Please design the post that carries an insert holder from the slide of a boring head into 45 mm bores, 60 mm deep. Its axis runs up to 4.5 mm off the bore's.

Datum: slide face z = 0, post axis x = y = 0, travel along x.

- Slide: face 70 x 32 mm; M5 threads at x ±24, y ±8; 6 g6 pins, one round and one diamond, 6 high, at x ±16, y 0.
- M5 x 16 socket cap screws must enter it by 8 to 11 mm.
- Holder: 60 degree teeth along x, pitch 2.5, crests 0.5 wide, one at y = 0. It seats on your flanks; your crests lie at z = 78.
- An M6 clamp screw on the axis pulls 12 kN. Its tip ends at z = 56 to 68.

The cut pushes 300 N along y at z = 90, where 0.01 mm of give is allowed. Expect coolant, chips and frequent holder changes. We need 1,000 a year, in lots of 100 to 250.

The bore sets the post: 32 mm across, it sweeps 41 mm and leaves 2 mm for chips. The screws lie outside it, so it grows a flange 11.5 mm thick, with an R5 fillet between them. In solid steel the post gives about 0.006 mm.

I turn both in one piece from 42CrMo4 bar; these lots hardly carry a forging die. Flats 28 mm apart then fit the flange to the slide.

The screw seats are 5 mm deep, so the screws enter the slide by 9.5 mm. Two 6 H7 holes, 7 mm deep, clear the ends of the pins.

Ten teeth run right across the top. Their roots are 0.25 mm wide, which keeps the holder's crests 0.2 mm clear, so it seats on the flanks. The M6 thread is full to 24 mm below the crests, 2 mm past the deepest screw tip.

Holder changes would dent soft teeth, so the body is hardened. Underside, locating holes and teeth are ground afterwards, and black oxide holds a film of oil.

The model, in CadQuery:

```python
"""Body."""

from math import radians, tan
import cadquery as cq

HEIGHT = 78
WIDTH = 28  # across the front flat and its twin at the rear
POST_D = 32
ROOT_R = 5
FLANGE_D = 63.5
FLANGE_T = 11.5
FLANGE_CHAMFER = 0.5
FOOT_CHAMFER = 1
TEETH = 10
PITCH = 2.5
FLANK_ANGLE = 30  # from upright; the rim and the long edges of the foot slope alike
SLOPE = tan(radians(FLANK_ANGLE))
LAND = 0.5
ROOT_LAND = 0.25  # ground with the flanks, 0.2 clear of the holder's crests
RIM_CHAMFER = 2  # high
VEE_DEPTH = (PITCH - LAND) / 2 / SLOPE  # to where the flanks would meet
TOOTH_DEPTH = VEE_DEPTH - ROOT_LAND / 2 / SLOPE
GROOVES = [(k - (TEETH - 2) / 2) * PITCH for k in range(TEETH - 1)]
CREST_SPAN = (TEETH - 1) * PITCH + LAND
BEVEL_DEPTH = (WIDTH - CREST_SPAN) / 2 / SLOPE  # the outer flanks run on down to the flats
HOLES_X, HOLES_Y = 48, 16
HOLE_D = 5.5
SEAT_D, SEAT_DEPTH = 9, 5
EDGE_BREAK = 0.2
SINK_D, SINK_ANGLE = 6.2, 118  # clears the fillet under the head
DOWELS_X = 32
DOWEL_D, DOWEL_DEPTH = 6, 7
DOWEL_DRILL_D, DOWEL_DRILL_DEPTH = 5.7, 9  # runs on past the ground length
DOWEL_MOUTH_D = 6.8
THREAD_D, THREAD_PITCH, THREAD_DEPTH = 6, 1, 24
TAP_DEPTH = THREAD_DEPTH + 2.5 * THREAD_PITCH  # full thread and the tap's lead
CORE_D, CORE_DEPTH = THREAD_D - THREAD_PITCH, 29
RELIEF_D, RELIEF_DEPTH = 6.6, 2
DRILL_POINT = 140
POINT_SLOPE = tan(radians(90 - DRILL_POINT / 2))


def blind_hole(*steps):
    """A stepped hole down from the origin; each step is a diameter and a depth, and ends in a drill's point."""
    points = [(0, 0), (steps[0][0] / 2, 0)]
    for (d, depth), (next_d, _) in zip(steps, steps[1:] + ((0, 0),)):
        points += [(d / 2, -depth), (next_d / 2, -depth - (d - next_d) / 2 * POINT_SLOPE)]
    return cq.Workplane("XZ").polyline(points).close().revolve(360, (0, 0), (0, 1))


post_r, flange_r, side = POST_D / 2, FLANGE_D / 2, WIDTH / 2
tapped_hole = blind_hole((RELIEF_D, RELIEF_DEPTH), (THREAD_D, TAP_DEPTH), (CORE_D, CORE_DEPTH))
dowel_hole = blind_hole((DOWEL_D, DOWEL_DEPTH), (DOWEL_DRILL_D, DOWEL_DRILL_DEPTH))

# Turned post and flange
body = (
    cq.Workplane("XZ")
    .moveTo(0, 0)
    .lineTo(flange_r - FOOT_CHAMFER, 0)
    .lineTo(flange_r, FOOT_CHAMFER)
    .lineTo(flange_r, FLANGE_T - FLANGE_CHAMFER)
    .lineTo(flange_r - FLANGE_CHAMFER, FLANGE_T)
    .lineTo(post_r + ROOT_R, FLANGE_T)
    .tangentArcPoint((-ROOT_R, ROOT_R))
    .lineTo(post_r, HEIGHT - RIM_CHAMFER)
    .lineTo(post_r - RIM_CHAMFER * SLOPE, HEIGHT)
    .lineTo(0, HEIGHT)
    .close()
    .revolve(360, (0, 0), (0, 1))
)

# Flats, bevelled at head and foot
half = [
    (side - FOOT_CHAMFER * SLOPE, 0),
    (side, FOOT_CHAMFER),
    (side, HEIGHT - BEVEL_DEPTH),
    (CREST_SPAN / 2, HEIGHT),
]
flats = (
    cq.Workplane("YZ")
    .polyline(half + [(-y, z) for y, z in reversed(half)])
    .close()
    .extrude(FLANGE_D, both=True)
)
body = body.intersect(flats)

# Serration
grooves = cq.Workplane("YZ")
for y in GROOVES:
    grooves = grooves.polyline([
        (y - (PITCH - LAND) / 2, HEIGHT),
        (y - ROOT_LAND / 2, HEIGHT - TOOTH_DEPTH),
        (y + ROOT_LAND / 2, HEIGHT - TOOTH_DEPTH),
        (y + (PITCH - LAND) / 2, HEIGHT),
    ]).close()
body = body.cut(grooves.extrude(POST_D, both=True))

# Screw seats
flange_top = cq.Workplane("XY", origin=(0, 0, FLANGE_T))
seat_floor = cq.Workplane("XY", origin=(0, 0, FLANGE_T - SEAT_DEPTH))
body = (
    body.copyWorkplane(flange_top)
    .rarray(HOLES_X, HOLES_Y, 2, 2)
    .circle(SEAT_D / 2 + EDGE_BREAK)
    .cutBlind(ROOT_R)  # the seats just reach into the root fillet
    .copyWorkplane(flange_top)
    .rarray(HOLES_X, HOLES_Y, 2, 2)
    .cboreHole(HOLE_D, SEAT_D, SEAT_DEPTH)
    .copyWorkplane(flange_top)
    .rarray(HOLES_X, HOLES_Y, 2, 2)
    .cskHole(HOLE_D, SEAT_D + 2 * EDGE_BREAK, 90)
    .copyWorkplane(seat_floor)
    .rarray(HOLES_X, HOLES_Y, 2, 2)
    .cskHole(HOLE_D, SINK_D, SINK_ANGLE)
)

# Locating holes
dowel_hole = dowel_hole.rotate((0, 0, 0), (1, 0, 0), 180)
for x in (-DOWELS_X / 2, DOWELS_X / 2):
    body = body.cut(dowel_hole.translate((x, 0, 0)))
underside = cq.Workplane(cq.Plane(origin=(0, 0, 0), xDir=(1, 0, 0), normal=(0, 0, -1)))
body = (
    body.copyWorkplane(underside)
    .pushPoints([(-DOWELS_X / 2, 0), (DOWELS_X / 2, 0)])
    .cskHole(DOWEL_D, DOWEL_MOUTH_D, 2 * FLANK_ANGLE, DOWEL_DEPTH)
)

# Tapped hole
body = body.cut(tapped_hole.translate((0, 0, HEIGHT)))

result = body
```
